Closes the back of a small gimbal motor and holds its rear bearing. Datum: the housing's end face, z outward.
- Housing: 48 mm outside, 40.05 mm bore, four M2 threads on a 44 mm circle.
- Bearing: 12 x 21 x 5 mm, outer face at z = 2. A circlip 18 mm across lies just outside it.
- Inside, the windings fill 28 to 37 mm diameter up to z = -3.3; the rotor ends at z = -4.9.
- The next link has a 36 mm hole and bolts on against z = 2 through the same four screws.
- An encoder board, 35 mm across, sits at z = 3.6 on two M2 screws on a 28 mm circle. The motor's leads leave at radius 15.
- Hanging load 12 N, up to 33 N at full climb.
- 180 a year.

The loads are small; what counts is that bearing, housing and next link share one axis. So the plate is turned from 6061, with the bearing's seat and the outer pilot cut in one chucking.

A register 40 mm across and 2.3 mm long centres it in the housing with 0.05 mm of play, and ends 1 mm above the windings. The flange is only 2 mm thick, less than the bearing, so a 25 mm boss carries the seat on inward. It fits inside the windings' 28 mm and stops 0.9 mm from the rotor. A lip with an 18.6 mm bore backs the outer ring. The seat is 21.02 mm, for retaining compound.

Outside, a 35.95 mm pilot stands 1.6 mm high. It centres the next link and carries the encoder board, and its 23 mm recess clears the circlip. The board's threads lie where the metal is 5.9 mm deep. A 3.5 mm hole passes the leads.

CAD program (FreeCAD, mm):

```python
"""Joint end plate. z = 0 is the housing's other end; the brief's datum lies at z = 25.5."""

import math
import FreeCAD as App
import Part
from FreeCAD import Vector

CLEAR = {2: 2.2, 3: 3.4, 4: 4.5}  # clearance holes by thread
LEAD = 0.3  # lead-in chamfer
HOUSING_D, HOUSING_L, REGISTER_L, JOINT_L = 48, 25.5, 2.3, 27.5
REAR_BEARING = (12, 21, 5)
REAR_SHOULDER = 18.6  # bore behind a rear bearing's outer ring
REAR_SEAT = REAR_BEARING[1] + 0.02
STATOR_D = 40
HOUSING_PCD = 44
LEAD_HOLE = 3.5
PILOT_D = 36
PILOT_H = 1.6
ENCODER_SCREW_R = 14
LEAD_HOLE_R = 15


def polar(r, angle):
    """The point r along a ray at this angle."""
    return (r * math.cos(math.radians(angle)), r * math.sin(math.radians(angle)))


def ring_of(r, count=4, start=45):
    return [polar(r, start + 360 * k / count) for k in range(count)]


def drill(shape, d, depth, points):
    """The shape with holes down from these points."""
    return shape.cut([Part.makeCylinder(d / 2, depth, Vector(*point), Vector(0, 0, -1)) for point in points])


def turned(outline):
    """The outline, as (diameter, z), revolved about z."""
    points = [Vector(d / 2, 0, z) for d, z in outline]
    face = Part.Face(Part.makePolygon(points + points[:1]))
    return face.revolve(Vector(0, 0, 0), Vector(0, 0, 1), 360)


HOUSING_HOLES = ring_of(HOUSING_PCD / 2)
ENCODER_SCREWS = ring_of(ENCODER_SCREW_R, 2)
REAR_Z = JOINT_L - REAR_BEARING[2]

seat, top, register = REAR_SEAT, JOINT_L + PILOT_H, HOUSING_L - REGISTER_L
plate = turned([(REAR_SHOULDER, REAR_Z - 1), (25, REAR_Z - 1), (25, register), (STATOR_D - 2 * LEAD, register), (STATOR_D, register + LEAD), (STATOR_D, HOUSING_L),
                (HOUSING_D, HOUSING_L), (HOUSING_D, JOINT_L), (PILOT_D - 0.05, JOINT_L), (PILOT_D - 0.05, top - LEAD), (PILOT_D - 0.05 - 2 * LEAD, top), (23, top), (23, JOINT_L),
                (seat + 2 * LEAD, JOINT_L), (seat, JOINT_L - LEAD), (seat, REAR_Z), (REAR_SHOULDER, REAR_Z)])
plate = drill(plate, CLEAR[2], 8, [(x, y, top) for x, y in HOUSING_HOLES])
plate = drill(plate, 2, 8, [(x, y, top) for x, y in ENCODER_SCREWS])
plate = drill(plate, LEAD_HOLE, 8, [(-LEAD_HOLE_R, 0, top)])  # for the motor's leads

result = plate
Part.show(result)
```
